Please design the closure for the bottom outlet of a 10 litre spray tank, 3,000 a year. Operators take it off by hand every evening to rinse the strainer behind it.

Distances run along the outlet's axis from the neck's flat mouth. The neck is polyethylene with a 25 mm bore. Its outside thread is trapezoidal, 46 mm at the core and 50 mm over the crests, pitch 4, two turns, between 5 and 13 mm behind the mouth. The neck meets the tank's underside 22 mm behind the mouth, with a 3 mm fillet.

The strainer's rim, 29 mm across and 2 mm thick, rests on the mouth. Round it lies a 3 mm sponge ring that must be squeezed to 2 mm. On the axis the closure carries a swivelling hose elbow with a G1/4 outside thread 7 mm long and a 16 mm hexagon.

Pressure is only 0.05 bar. The liquid may be any farm chemical.

Polypropylene withstands the same chemicals as the polyethylene neck, and 0.05 bar asks little of its strength. The cap is moulded with a plain bore, and the thread is chased on a lathe. At 3,000 a year that is easier to justify than an unscrewing mould. A 5 mm relief groove lets the tool run out, and both ends of the thread are countersunk. The thread ends in that groove, 2.6 mm short of the land round the sponge. One more turn, 4 mm, would run past the groove and cut up to 1.4 mm into that land.

The 3 mm end wall stops on the strainer's rim, so the sponge is always squeezed by 1 mm, however hard the cap is turned. The skirt ends 16 mm behind the mouth, 3 mm short of the fillet. It keeps 2 mm of wall behind the thread's root, and 12 ribs give wet fingers a grip.

A boss 20 mm across and 11 mm high stands on the end wall. With the wall it gives 14 mm of depth for the G1/4 port, twice the elbow's thread, and about 3.4 mm of wall round it.

The part in CadQuery (millimetres):

```python
"""Outlet cap. Z points down, away from the tank; the neck's mouth lies at z = -2."""

import math
import cadquery as cq

DRAFT = 0.6  # mouldings, degrees
THREAD_FLANK, THREAD_CREST = 15, 0.3  # trapezoidal; the crest's width is a share of the pitch
RELIEF_W = 5  # inside threads are chased into a relief groove, in place of an unscrewing core
THREAD_CHAMFER = 30  # both ends of an inside thread are countersunk to below its root
OUTLET_D = 46
OUTLET_PITCH = 4
NECK_TURNS = 2
NECK_PLAIN = 5
NECK_START = 20
OUTLET_THREAD = (OUTLET_D, OUTLET_PITCH, 2, 0.4)
CAP_RIBS = 12
CAP_H = 21
CAP_BOSS = 11
CAP_WALL = 3
SKIRT_WALL = 2  # behind the thread's root
SEAL_T = 3
SEAL_SQUEEZE = 1
G14_D = 13.16


def lean(depth, angle=DRAFT):
    return depth * math.tan(math.radians(angle))


def turned(profile):
    """Revolves (radius, z) about Z."""
    return cq.Workplane("XZ").polyline(profile).close().revolve(360, (0, 0, 0), (0, 1, 0))


def helical(crest, width, foot, pitch):
    """One right-hand turn of a trapezoid that is so wide at its crest's radius."""
    half = width / 2 + lean(crest - foot, THREAD_FLANK)
    path = cq.Wire.makeHelix(pitch, pitch, foot)
    return (
        cq.Workplane("XZ")
        .polyline([(foot, -half), (crest, -width / 2), (crest, width / 2), (foot, half)])
        .close()
        .sweep(path, isFrenet=True)
    )


def nut_sizes(form):
    """An inside thread's radii at crest and root, and its groove's width at the root."""
    core, pitch, depth, gap = form
    return core / 2 + gap, core / 2 + depth + gap, THREAD_CREST * pitch + 0.4 * gap


def nut_shift(form):
    """How far an inside thread lies off the middle of its backlash when it is drawn tight."""
    return 0.4 * form[-1]


def nut_chamfer(form):
    """The outer radius and the length of the chamfers at an inside thread's ends."""
    crest, root, _ = nut_sizes(form)
    return root + 0.1, lean(root + 0.1 - crest, THREAD_CHAMFER)


CAP_SEAT = SEAL_T - SEAL_SQUEEZE  # the cap stops on the strainer's rim, which its seal grips

bore, root, width = nut_sizes(OUTLET_THREAD)
outer, run = nut_chamfer(OUTLET_THREAD)
rim = CAP_WALL - CAP_H
r = root + SKIRT_WALL
rib_d = 3

# A ribbed cap; z = 0 is the face that presses the seal.
cap = turned([(0, CAP_WALL), (r, CAP_WALL), (r + lean(CAP_H), rim), (0, rim)]).faces(">Z").edges().fillet(2)

rib = cq.Solid.makeCone(rib_d / 2 + lean(-rim, 1), rib_d / 2, -rim)
ribs = (
    cq.Workplane("XY", origin=(0, 0, rim))
    .polarArray(r - 0.35, 180 / CAP_RIBS, 360, CAP_RIBS)
    .eachpoint(lambda loc: rib.moved(loc))
)
cap = cap.union(ribs)
cap = cap.cut(turned([(0, 0), (bore, 0), (bore + lean(-rim), rim + run), (outer, rim), (0, rim)]))

# The inside thread and its relief groove
relief = -SEAL_T - RELIEF_W
cap = cap.cut(
    turned([(0, relief - run), (bore, relief - run), (outer, relief), (outer, relief + RELIEF_W), (0, relief + RELIEF_W)])
)
start = -CAP_SEAT - NECK_PLAIN - NECK_TURNS * OUTLET_PITCH  # the height at which the neck's thread starts
coil = helical(root, width, bore - 0.5, OUTLET_PITCH).rotate((0, 0, 0), (0, 0, 1), NECK_START)
for turn in range(-2, NECK_TURNS):  # the last turn ends in the relief groove
    cap = cap.cut(coil.translate((0, 0, start + nut_shift(OUTLET_THREAD) + turn * OUTLET_PITCH)))

# The drafted boss and its tapping hole
boss = turned([(0, CAP_WALL), (10 + lean(CAP_BOSS, 1), CAP_WALL), (10, CAP_WALL + CAP_BOSS), (0, CAP_WALL + CAP_BOSS)])
cap = cap.union(boss)
cap = cap.cut(cq.Workplane("XY").circle(G14_D / 2).extrude(CAP_WALL + CAP_BOSS))

result = cap
```
